This part is the pivot end of a lifting arm's member. There are two a machine, so 240 a year.

Measure from its mid-length. The arm, a box tube 150 mm wide and 100 mm high, joins it there at right angles. It swings between fork cheeks whose inner faces are 140 mm either side. A 40 mm pin runs through two sealed bearings, 40 × 80 × 30.2 mm, whose inward faces lie at 96.8 mm. A sleeve between the inner rings sets that distance, so the outer rings need only a stop on the inward side. Outside each bearing a spacer, 79 mm across and 11.5 mm thick, is centred by this part, and a 1.5 mm shim fills the rest.

The pin load reaches 36 kN. Both bearings must line up after the arm has been joined on.

The bearings must line up after welding, so the hub has one bore right through, 79.97 mm, honed when the arm is finished. Turned shoulders inside would block the hone. Instead each outer ring stops on a circlip in a groove 83.5 mm across, which begins 38.2 mm from the end.

The groove is 2.65 mm wide for a 2.5 mm ring. That play lets the sleeve alone set the bearings' distance.

The hub is 270 mm long. That sinks each bearing 8 mm, so the bore centres the spacer, and leaves 5 mm to each cheek for the spacer's last 3.5 mm and the shim.

The outside is 100 mm, as high as the arm tube. The wall is 10 mm, and 8.25 mm at the grooves. Half of 36 kN presses a seat with 18,000 / (80 × 30.2) ≈ 7.5 MPa. Thick S355 tube is turned, then welded.

The model, in build123d:

```python
"""Head hub."""

from functools import cache
from build123d import *

EDGE = 0.5  # lead-in on turned edges where a piece gives none of its own; this hub's are 1
SEAT_FIT = 0.03
HUB_D = 100
HEAD_HUB_L = 270
CIRCLIP_GROOVE = 83.5
CIRCLIP_SLOT = 2.65
PIVOT_BEARING = (40, 80, 30.2)  # 3208-2RS
BEARING_SUNK = 8  # a bearing lies so far inside its hub
BEARING_DEPTH = BEARING_SUNK + PIVOT_BEARING[2]


def half_section(foot, outside, inside=None, edge=EDGE):
    """Half of a turned piece, from z = 0. Steps are (diameter, level at which it ends), counted like foot.
    Every edge that can be seen from an end has a lead-in."""
    def flank(steps, way):
        points, start = [], 0
        for k, (d, level) in enumerate(steps):
            end = level - foot
            below, above = [way * (d - s[0]) for s in steps[:k]], [way * (d - s[0]) for s in steps[k + 1:]]
            for z, into, others, near in ((start, edge, below, below[-1:]), (end, -edge, above, above[:1])):
                broken = d and edge and all(o > 0.05 for o in others) and all(n > 3 * edge for n in near)
                corner = [(d / 2 - way * edge, z), (d / 2, z + into)] if broken else [(d / 2, z)]
                points += corner if z == start else corner[::-1]
            start = end
        return points
    with BuildSketch(Plane.XZ) as sketch:
        Polygon(*flank(outside, 1), *flank(inside or [(0, outside[-1][1])], -1)[::-1], align=None)
    return sketch.sketch


def hub(length):
    """One bore right through. Each bearing stops on a circlip, whose groove has its play behind it: the sleeve alone spaces the bearings.
    z = 0 is one end of the hub; its mid-length lies at length / 2."""
    seat, stop = PIVOT_BEARING[1] - SEAT_FIT, BEARING_DEPTH + CIRCLIP_SLOT
    inside = [(seat, BEARING_DEPTH), (CIRCLIP_GROOVE, stop), (seat, length - stop), (CIRCLIP_GROOVE, length - BEARING_DEPTH), (seat, length)]
    with BuildPart() as part:
        revolve(half_section(0, [(HUB_D, length)], inside, 1), Axis.Z)
    return part.part


@cache
def make_head_hub():
    return hub(HEAD_HUB_L)


result = make_head_hub()
```
